The mast of a panel lifter turns a corner at its top, where two square steel tubes, 60 x 60 x 4 mm with 8 mm corner radii, meet in a mitre. The tubes turn through 85 degrees, so each is cut at 42.5 degrees and its cut face measures 60 x 81.4 mm. This part lies between the two cut faces and joins them. The hoisted load tries to open the corner with 2.1 kN·m, and with 4.0 kN·m in the proof test, which must leave no lasting set. Air must be able to pass between the tubes during welding. The lifter works indoors and is painted. We need 200 a year.

Where the tubes turn, the pull in the inner walls and the push in the outer ones no longer line up. They try to drag the two corners apart, and thin side walls alone would fold. A plate across the mitre ties them together.

The walls lie 56 mm apart, so 2.1 kN·m puts 37 kN in each. Turned through 85 degrees, that leaves 50 kN along the plate. A 6 mm plate, 58 mm wide with a 6 mm hole, has 312 mm² and sees 160 MPa if it takes everything. The proof test brings it to about 310 MPa, below the 355 MPa yield of S355; 5 mm would exceed it.

The outline is 79 x 58 mm, about 1 mm inside the tubes all round, which leaves a groove for the weld. The central hole is the vent. Flat and without bends, the plate is simply laser-cut and tumbled.

The part in build123d (millimetres):

```python
"""Mitre plate. Keeps the tubes' walls from folding in the corner."""

import math
from build123d import *

def cos(angle):
    return math.cos(math.radians(angle))


VENT_D = 4
MAST_W = 60
MAST_R = 8
HEAD_RISE = 5
HEAD_MITRE = (90 - HEAD_RISE) / 2
MITRE_T = 6
length = round(MAST_W / cos(HEAD_MITRE))
thickness = MITRE_T

with BuildPart() as plate:
    with BuildSketch():
        RectangleRounded(length - 2, MAST_W - 2, MAST_R - 1)
        Circle(VENT_D / 2 + 1, mode=Mode.SUBTRACT)
    extrude(amount=thickness)

result = plate.part
```
